An insulated medical bag that flies under a drone needs its top cover. The bag is 366 x 200 mm in plan with 16 mm corners, and its top lies 130 mm above its underside. A zip runs all round, with its teeth centred at 96 mm in a 4 mm gap; its tape reaches up to 108 mm and is sewn to the cover. Padded flaps over the zip are sewn on at 118 mm. A stiff board of 342 x 176 x 5 mm lies flat against the inside of the top. Separate straps round the bag carry the 5 kg load. The sling that lifts them is also stitched to the cover over the board, so the cover sees rain, handling, the pull of the zip and some inward pull from the sling. One bag goes with each of 100 aircraft a year.

Rain falls straight on this part, so apart from the sling's stitching I want no seam in the top. A single sheet of coated cloth, 1 mm thick, is folded down over a pad, darted at its four corners and trimmed. The pad is a cheap tool, which suits 100 a year.

The lid is a shallow pan of 366 x 200 mm. Its rim ends at 98 mm, the upper edge of the zip's gap, so it is 32 mm deep.

The top edge has a 12 mm radius. That bends the cloth gently, and leaves a flat of 342 x 176 mm, exactly the board's size. Below the radius, 20 mm of straight wall remain: the lower 10 mm take the zip's tape, and the flaps are sewn on where the wall ends at 118 mm.

The corners need darts. From the centre of a 16 mm corner the cloth runs 4 mm flat, 19 mm round the edge and 20 mm down the wall, 43 mm in all. A quarter circle of that radius is 67 mm long, but the rim has room for only 25 mm. The spare 42 mm would crease, so it is cut out as a wedge, and the dart is sewn from the rim up to the corner of the flat and sealed with tape inside. The flat itself stays whole. The model shows the finished shape, without the darts.

The straps carry the load and the board takes the sling's inward pull, so plain cloth without reinforcement is enough.

The model, in CadQuery:

```python
"""Bag lid. z = 0 lies at its rim, 98 mm above the bag's underside."""

import cadquery as cq

BAG = (366, 200, 130)
BAG_CORNER = 16
CLOTH = 1
ZIP_Z = 96
ZIP_GAP = 4
LID_EDGE = 12
LID_Z = ZIP_Z + ZIP_GAP / 2


def lid_body(inset):
    return (
        cq.Workplane("XY")
        .rect(BAG[0] - 2 * inset, BAG[1] - 2 * inset)
        .extrude(BAG[2] - LID_Z - inset)
        .edges("|Z")
        .fillet(BAG_CORNER - inset)
        .faces(">Z")
        .edges()
        .fillet(LID_EDGE - inset)
    )


result = lid_body(0).cut(lid_body(CLOTH))
```
